Please design the shaft of a 100 W servo motor. Positions are in millimetres from its output tip.

- 0 to 20: coupling seat 8 h6, with a keyway for a 3 x 3 key, 16 long, and an M3 thread in the end.
- 26 to 33: bearing, bore 8, inner ring 12.5 across.
- 39 to 72: two iron cores, bore 10, slid on from the rear, sharing a 3 x 3 x 28 key.
- 86 to 92: bearing, bore 8, inner ring 11.5 across.
- From 92: a sensor hub, bore 6 and 9 deep. An M3 screw in the shaft's end must pull it against the bearing ring, not against the shaft.

Both bearing rings are pressed on. A side load of 78.4 N acts at 8, with 39.2 N axially and 0.96 N m of peak torque, at up to 5,000 r/min. The sensor tolerates hardly any runout. Yearly quantity: 100,000.

All seats must run true to one another, so the shaft is turned from C45 bar and every seat is ground between centres. Undercuts 0.8 mm wide give the wheel room at the shoulders.

The journals are 8.005 mm for a press fit. Between them a collar of 11.5 mm stops the front ring on one side and the cores on the other. The core seat is 9.98 mm; behind it the neck drops to 9.8 mm, so the cores slide over it, and its end is the shoulder for the rear ring.

The rear journal stops 0.3 mm short of the ring's face, and the 5.98 mm stub ends 0.5 mm short of the hub's floor. The screw therefore clamps hub to ring.

Both keyways face the same way. The worst bending is 78.4 x 21.5 = 1,690 N mm at the front bearing; in a 7.7 mm undercut that is 38 MPa, low for C45.

The model, in FreeCAD:

```python
"""Shaft."""

import FreeCAD as App
import Part
from FreeCAD import Vector
from math import radians, tan

SHAFT_OUT = 25
FLANGE_T = 5
HOUSING_L = 56
LEAD_IN = 0.3
FACE_Z = SHAFT_OUT
HOUSING_Z = FACE_Z + FLANGE_T
BRACKET_Z = HOUSING_Z + HOUSING_L
FRONT_BEARING = (8, 22, 7, 12.5)  # 608
REAR_BEARING = (8, 19, 6, 11.5)  # 698
FRONT_BEARING_Z, REAR_BEARING_Z, JOURNAL_D = 26, BRACKET_Z, 8.005  # journals 8 k5
LAMINATIONS = 66
LAMINATION_T = 0.5
STACK_Z = 39
STACK_L = LAMINATIONS * LAMINATION_T
STACK_TOP = STACK_Z + STACK_L
CORE_BORE = 10
CORE_PLAY = 0.02
CORE_KEY_L = 28
SHAFT_D, TIP_CHAMFER = 8, 0.3
KEYWAY_W, KEYWAY_L, KEYWAY_DEPTH = 3, 16, 1.8
END_TAP_DEPTH, END_DRILL_DEPTH, CENTRE_D = 8, 10, 3.5
COLLAR_D, NECK_D, STUB_D, STUB_PLAY, SHAFT_L = 11.5, 9.8, 6, 0.02, 100.5
STUB_TAP_DEPTH, STUB_DRILL_DEPTH = 6.5, 8.5
UNDERCUT_W, UNDERCUT_DEPTH, JOURNAL_SHORT = 0.8, 0.15, 0.3
COLLAR_Z = FRONT_BEARING_Z + FRONT_BEARING[2]
HUB_Z = REAR_BEARING_Z + REAR_BEARING[2]
STUB_Z = HUB_Z - JOURNAL_SHORT
CORE_SEAT_D = CORE_BORE - CORE_PLAY
KEY_TURN = App.Rotation(Vector(1, 0, 0), 90)
CORE_KEY_AT = App.Placement(Vector(0, KEYWAY_DEPTH - CORE_SEAT_D / 2, STACK_Z + STACK_L / 2), KEY_TURN)
DRILL_POINT = tan(radians(31))


def slope(height, angle):
    return height * tan(radians(angle))


def half_section(*points):
    """A section to revolve about z, from (diameter, z) points."""
    corners = [Vector(d / 2, 0, z) for d, z in points]
    return Part.Face(Part.makePolygon(corners + corners[:1]))


def revolve(section):
    return section.revolve(Vector(0, 0, 0), Vector(0, 0, 1), 360)


def tapped_hole(d, pitch, tap_depth, drill_depth):
    """The room of a blind tapped hole, from z = 0 down."""
    core = d - pitch
    return revolve(half_section((0, 0), (d, 0), (d, -tap_depth), (core, -tap_depth), (core, -drill_depth), (0, -drill_depth - core / 2 * DRILL_POINT)))


def make_key(length):
    """A round-ended key along y, from z = 0 up."""
    r = KEYWAY_W / 2
    s = length / 2 - r
    outline = Part.Wire([
        Part.Arc(Vector(r, s, 0), Vector(0, s + r, 0), Vector(-r, s, 0)).toShape(),
        Part.LineSegment(Vector(-r, s, 0), Vector(-r, -s, 0)).toShape(),
        Part.Arc(Vector(-r, -s, 0), Vector(0, -s - r, 0), Vector(r, -s, 0)).toShape(),
        Part.LineSegment(Vector(r, -s, 0), Vector(r, s, 0)).toShape(),
    ])
    return Part.Face(outline).extrude(Vector(0, 0, KEYWAY_W))


seat, stub, step = CORE_SEAT_D, STUB_D - STUB_PLAY, FRONT_BEARING_Z - UNDERCUT_W
shaft = revolve(half_section(
    (0, 0), (SHAFT_D - 2 * TIP_CHAMFER, 0), (SHAFT_D, TIP_CHAMFER), (SHAFT_D, step), (JOURNAL_D, FRONT_BEARING_Z), (JOURNAL_D, COLLAR_Z),
    (COLLAR_D, COLLAR_Z), (COLLAR_D, STACK_Z), (seat, STACK_Z), (seat, STACK_TOP), (NECK_D, STACK_TOP + 1), (NECK_D, REAR_BEARING_Z),
    (JOURNAL_D, REAR_BEARING_Z), (JOURNAL_D, STUB_Z - LEAD_IN), (SHAFT_D - 2 * LEAD_IN, STUB_Z), (stub, STUB_Z), (stub, SHAFT_L - LEAD_IN), (stub - 2 * LEAD_IN, SHAFT_L), (0, SHAFT_L)))

# Undercuts for the grinding wheel
for d, z in ((SHAFT_D, step), (SHAFT_D, COLLAR_Z - UNDERCUT_W), (seat, STACK_Z), (SHAFT_D, REAR_BEARING_Z), (stub, STUB_Z)):
    root = d - 2 * UNDERCUT_DEPTH
    shaft = shaft.cut(revolve(half_section((root, z), (COLLAR_D + 1, z), (COLLAR_D + 1, z + UNDERCUT_W), (root, z + UNDERCUT_W))))
shaft = shaft.removeSplitter()

keyway_at = App.Placement(Vector(0, KEYWAY_DEPTH - SHAFT_D / 2, 0), KEY_TURN)
shaft = shaft.cut(make_key(2 * KEYWAY_L).transformed(keyway_at.toMatrix()))
shaft = shaft.cut(make_key(CORE_KEY_L).transformed(CORE_KEY_AT.toMatrix()))

# An M3 hole in each end, with a 60 degree centre
centre_h = slope(CENTRE_D / 2, 60)
front_end = App.Placement(Vector(0, 0, 0), App.Rotation(Vector(1, 0, 0), 180))
rear_end = App.Placement(Vector(0, 0, SHAFT_L), App.Rotation())
for end, depths in ((front_end, (END_TAP_DEPTH, END_DRILL_DEPTH)), (rear_end, (STUB_TAP_DEPTH, STUB_DRILL_DEPTH))):
    hole = tapped_hole(3, 0.5, *depths)
    centre = Part.makeCone(0, CENTRE_D / 2, centre_h, Vector(0, 0, -centre_h))
    for tool in (hole, centre):
        shaft = shaft.cut(tool.transformed(end.toMatrix()))

result = shaft.removeSplitter()
Part.show(result)
```
